- Lid and heat sink of a motor controller that sits on a quadcopter's arm, under the propeller. 600 a year.
- Datum: the case's rim, 136 x 48 mm with 5 mm corners; x and y from its middle, x toward the motor.
- Case: four M3 threads at (±62.5, ±18.5); sealant on the rim.
- Circuit board: 114 x 42, hangs from this part with its upper face level with the rim. Six M3 screws at x = -53, -11 and 52, y = ±17, each reaching 4.4 mm above the rim. Solder joints stand up to 1.5 mm over the board.
- Heat: two soft pads, 48 x 13 x 2.4, centred at (23, ±11.5), to be squeezed to about 2 mm.
- Capacitors stand up through an opening 48 x 27.6, centred at (-27.5, 0), which a separate cap closes. The cap is glued on this part's flat top and covers 52 x 32 about the same centre.
- Rain, sun, 40 °C air.

Heat must go from the pads to the air in one piece of metal, so the lid is milled from 6061, 10 mm high and black anodised.

Its underside is relieved by 2 mm over the board. That clears the solder joints and squeezes the 2.4 mm pads to 2. Six bosses are left standing at rim height, with M3 threads 5 mm deep, so the board hangs from the lid and both lift off together.

Above the pads run five grooves, 3 mm wide and 6 deep at 5.5 pitch. They leave 2 mm of metal over the relief and add about 38 cm² of surface. They are open at the motor end, so water runs out. The other half of the lid has the capacitors' window.

A 7 mm bevel takes weight off all four edges. The case screws sink in 6.5 mm counterbores with 3 mm of metal under their heads. Fins and bevel are cut from above, the relief and threads from below in soft jaws.

The part in build123d (millimetres):

```python
"""Controller lid. The case's rim is at z = 42, and the lid stands on it up to z = 52."""

import math
from build123d import *

SIDES = (1, -1)
PITCH = {3: 0.5, 4: 0.7, 5: 0.8, 6: 1.0, 8: 0.75, 10: 1.0}  # M8 and M10 are fine threads
CLEAR = {3: 3.4, 4: 4.5, 5: 5.5, 6: 6.6}


def corners(x, y, about=(0, 0)):
    return [(about[0] + i * x, about[1] + j * y) for i in SIDES for j in SIDES]


ESC_L = 136
ESC_W = 48
ESC_CORNER = 5
ESC_LID_Z = 42
ESC_TOP_Z = 52
ESC_BEVEL, FIN_PITCH, FIN_GAP, FIN_DEPTH, FIN_FROM = 7, 5.5, 3, 6, 2
CAP_X = -27.5
CAP_WINDOW = (48, 27.6)
LID_SCREWS = corners(62.5, 18.5)
LID_SCREW_Z = 45
LID_BORE = 6.5
LID_THREAD = 5
ESC_BOARD = (114, 42)
ESC_BOARD_HOLES = [(x, s * 17) for x in (-53, -11, 52) for s in SIDES]
LID_RELIEF = 2


def profile(points, plane=Plane.XZ):
    """A closed outline of straight lines; the points are the distance from the lid's middle and the height."""
    with BuildSketch(plane) as sketch:
        Polygon(*points, align=None)
    return sketch.sketch


def tapped(size, depth):
    """A blind thread with its core hole three pitches deeper, at the present locations."""
    Hole(size / 2, depth)
    Hole((size - PITCH[size]) / 2, depth + 3 * PITCH[size])


def esc_outline():
    with BuildSketch() as sketch:
        RectangleRounded(ESC_L, ESC_W, ESC_CORNER)
    return sketch.sketch


def lid_relief():
    """Room for the board's solder joints and its thermal pads, round six screw bosses; those at the ends run into the corners."""
    length, width = ESC_BOARD[0] + 2, ESC_BOARD[1] + 1
    with BuildSketch() as sketch:
        Rectangle(length, width)
        for x, y in ESC_BOARD_HOLES:
            beyond = 20 * (abs(x) > length / 4)
            with Locations((x + math.copysign(beyond / 2, x), y * 1.5)):
                RectangleRounded(7 + beyond, 23, 3.4, mode=Mode.SUBTRACT)
        fillet([v for v in sketch.vertices() if abs(v.Y) > width / 2 - 0.01], 3.1)
        fillet([v for v in sketch.vertices() if abs(v.X) > length / 2 - 0.01], 1.5)
    return sketch.sketch


def cap_window(play=0):
    with BuildSketch() as sketch:
        with Locations((CAP_X, 0)):
            RectangleRounded(CAP_WINDOW[0] - play, CAP_WINDOW[1] - play, 4)
    return sketch.sketch


FINS_Y = [k * FIN_PITCH for k in range(-2, 3)]

with BuildPart() as part:
    extrude(Plane.XY.offset(ESC_LID_Z) * esc_outline(), ESC_TOP_Z - ESC_LID_Z)
    for plane, half, across in ((Plane.YZ, ESC_W / 2, ESC_L), (Plane.XZ, ESC_L / 2, ESC_W)):
        side = [(half + 1, ESC_LID_Z), (half + 1, ESC_TOP_Z - ESC_BEVEL - 1), (half - ESC_BEVEL - 1, ESC_TOP_Z + 1)]
        extrude(profile([*side, *[(-u, z) for u, z in side[::-1]]], plane), across, both=True, mode=Mode.INTERSECT)
    with BuildSketch(Plane.XY.offset(ESC_TOP_Z)):
        with Locations(*[(FIN_FROM + ESC_L / 2, y) for y in FINS_Y]):
            SlotCenterToCenter(ESC_L, FIN_GAP)
    extrude(amount=-FIN_DEPTH, mode=Mode.SUBTRACT)
    extrude(lid_relief(), ESC_LID_Z + LID_RELIEF, mode=Mode.SUBTRACT)
    extrude(cap_window(), ESC_TOP_Z + 1, mode=Mode.SUBTRACT)
    with Locations(*[(*p, ESC_TOP_Z) for p in LID_SCREWS]):
        CounterBoreHole(CLEAR[3] / 2, LID_BORE / 2, ESC_TOP_Z - LID_SCREW_Z)
    with Locations(*[(*p, ESC_LID_Z) for p in ESC_BOARD_HOLES]):
        tapped(3, LID_THREAD)

result = part.part
```
